A motor brake's magnet coil is wound on this part, then potted into a steel cup.
- Groove in the cup: 34 inside, 52.6 outside, 20.5 deep, measured from the pole face. Nothing may stand above that face, because an armature closes on it.
- Coil: 1470 turns of 0.28 enamelled wire in 26 layers, 24 V, 10 W.
- It insulates the coil from the steel all round the inner wall and at both ends.
- The winding runs at up to 120 °C.
- It must drop into the groove without force.
- 6,000 a year.

Copper needs most of this groove, so every wall is thin. Glass-filled PBT fills such walls and stands 120 °C. Two mould halves form the bore and ends, and two slides form the winding space.

The bobbin is 34.3 inside and 52.3 outside, with 0.15 of clearance all round, and 20.2 long, which keeps it 0.3 below the pole face. The tube is 1 thick at its middle. The flanges taper from 1 at the root to 0.8 at the rim. That leaves a space 18.2 long and, except at the gate's flat, 8 deep: 26 layers take about 0.3 each, or 7.8.

The bore opens by 0.75° from the middle to both ends, so each half draws freely. A flat, 0.6 deep, is cut across both rims. The gate sits on it, and its stub has 0.75 of room before it would touch the cup. But at the flat the flanges are only 7.4 high, so with 26 layers of full width the outer 0.4 of the coil would have no flange to hold its ends or part them from the steel. The coil is therefore wound in 24 layers of 57 turns and two of 51, with those last two kept 1 clear of both flanges: 24 layers reach 7.2, and 57 turns, about 0.31 each over the enamel, take 17.7 of the 18.2. 51 turns take 15.8, which leaves 1.2 at each end for the potting to fill.

The model, in FreeCAD, which has only the bobbin:

```python
"""Brake bobbin. A flat on the rims sinks the gate, so that its vestige stays clear of the field cup.

z = 0 is the end that lies on the groove's floor, 20.5 below the pole face; z runs toward that face.
"""

from math import radians, tan
import FreeCAD as App
import Part
from FreeCAD import Vector

SHELL_DRAFT = 0.75
CORE_DRAFT = 2
WALL = 0.8
COIL_BORE = 34
COIL_D = 52.6
BOBBIN_PLAY = 0.15
BOBBIN_L = 20.2
BOBBIN_ROOT = 1
GATE_FLAT = 0.6  # leaves the flanges 7.4 high there, so the coil's last two layers are wound 1 clear of them


def half_section(*corners):
    """The face to revolve, from (diameter, z) corners."""
    points = [Vector(d / 2, 0, z) for d, z in corners]
    return Part.Face(Part.makePolygon(points + points[:1]))


def draft(height, angle=CORE_DRAFT):
    """What a diameter gains over that height."""
    return 2 * height * tan(radians(angle))


bore, rim = COIL_BORE + 2 * BOBBIN_PLAY, COIL_D - 2 * BOBBIN_PLAY
core = bore + 2 * BOBBIN_ROOT
lower = [(bore + draft(BOBBIN_L / 2, SHELL_DRAFT), 0), (rim, 0), (rim, WALL), (core, BOBBIN_ROOT)]
section = half_section((bore, BOBBIN_L / 2), *lower, *[(d, BOBBIN_L - z) for d, z in reversed(lower)])
bobbin = section.revolve(Vector(0, 0, 0), Vector(0, 0, 1), 360)
bobbin = bobbin.cut(Part.makeBox(rim, rim, BOBBIN_L, Vector(-rim / 2, rim / 2 - GATE_FLAT, 0)))

result = bobbin
Part.show(result)
```
